- Keeps a brush shaft's bearing in a robot's end plate and shuts out dust from the brush.
- Datum: the plate's face on the shaft's axis; distances run away from the plate.
- Bearing 15x32x9, outside diameter 32 mm: it stands 2 mm out of the plate.
- Plate: four M4 threads on a 45 mm circle, at 45°.
- Shaft: 20 mm neck, turning at 300 rpm; a 36 mm flange on it begins at 12 mm.
- Lip seal 20x28x6, which must run true to the shaft.
- A handle's foot, 5 mm thick, lies on the plate 33 mm below the axis.
- Axial load: 20 N from the brush on a steep row.
- Sand and rain. Make 600 a year.

The seal must be concentric with the shaft, and the only true reference outside the plate is the bearing's rim, 2 mm proud. So the cap has a recess 2 mm deep, 0.08 mm wider than the bearing, that centres on it. Recess and seal bore are turned in one chucking.

The bore is 28 mm for the seal. The step between it and the recess holds the outer ring; 20 N is nothing to it.

Thickness is set by the shaft's flange at 12 mm: 11 mm leaves 1 mm to run free and room for the 6 mm seal. The outside is 56 mm, which gives 3.25 mm of metal beyond the 4.5 mm screw holes and 5 mm to the handle's foot.

6061-T6 turns quickly and stands the weather.

The model, in CadQuery:

```python
"""Bearing cap. The plate's face is z = 0, and the cap stands out of it toward -Z: the brief's distances are negative here."""

from math import cos, radians, sin
import cadquery as cq

BEARINGS = {"6003": (17, 35, 10, 22.8, 23.4), "6002": (15, 32, 9, 20.4, 21), "6001": (12, 28, 8, 17.1, 17.7),
            "6901": (12, 24, 6, 15.8, 16.4), "6900": (10, 22, 6, 13.8, 14.4)}
BRUSH_BEARING = -2  # stands out of the plate and centres the cap
CAP_D, CAP_T, CAP_PCD = 56, 11, 45
CAP_HOLES = [(CAP_PCD / 2 * cos(a), CAP_PCD / 2 * sin(a)) for a in map(radians, (45, 135, 225, 315))]
CLEAR = {3: 3.4, 4: 4.5, 5: 5.5, 6: 6.6}

CAP_SEAL_D = 28
CAP_RECESS_D = BEARINGS["6002"][1] + 0.08

cap = (
    cq.Workplane("XY")
    .circle(CAP_D / 2)
    .circle(CAP_SEAL_D / 2)
    .extrude(-CAP_T)
    .faces(">Z")
    .workplane(origin=(0, 0, 0))
    .circle(CAP_RECESS_D / 2)
    .cutBlind(BRUSH_BEARING)
)
cap = cap.faces("<Z").edges().chamfer(0.5)
cap = cap.faces(">Z").edges(cq.selectors.RadiusNthSelector(-1)).chamfer(0.5)
cap = cap.faces(">Z").edges(cq.selectors.RadiusNthSelector(0)).chamfer(0.3)
cap = cap.faces(">Z").workplane(origin=(0, 0, 0)).pushPoints(CAP_HOLES).hole(CLEAR[4])

result = cap
```
